A 0.3 g camera module stands loose in a cradle in a toy drone's nose. Something must hold it down without rattle once the lid is on.
- Camera's top face: 6.5 mm wide, 2.8 mm front to back.
- Lid: a rib about 1 mm thick and 7.3 mm wide, running across the craft. It ends 1.0 mm above the camera, 1.5 mm ahead of the camera's back.
- The gap varies with the mouldings, and the camera must not be pressed hard.
- The part goes on by hand from above and has to stay put while the lid is lowered.
- Flight brings steady motor vibration.
- 200,000 a year.

A rigid packer would rattle or crush as the gap varies, so I use foam. At 1.5 mm thick it is squeezed by a third in the 1.0 mm gap. It stays in contact if the gap grows a little, and presses only gently if it shrinks.

It is self-adhesive and sticks to the camera, so it cannot slip when the lid comes down. A flat piece like this is die-cut from strip.

The pad is 6 mm wide, just inside the camera's 6.5 mm. At 3.2 mm front to back it slightly overhangs the 2.8 mm face, which leaves room for hand placing while the narrow rib still lands well inside it. The corners are rounded to 1 mm.

CAD program (CadQuery, mm):

```python
"""Camera pad."""

import cadquery as cq

PAD_ROUND = 1
CAMERA_PAD = (6, 3.2)
CAMERA_PAD_T = 1.5


def make_camera_pad():
    """Self-adhesive foam, drawn free: it is squeezed by a third"""
    return (
        cq.Workplane("XY")
        .rect(*CAMERA_PAD)
        .extrude(CAMERA_PAD_T)
        .edges("|Z")
        .fillet(PAD_ROUND)
    )


result = make_camera_pad()
```
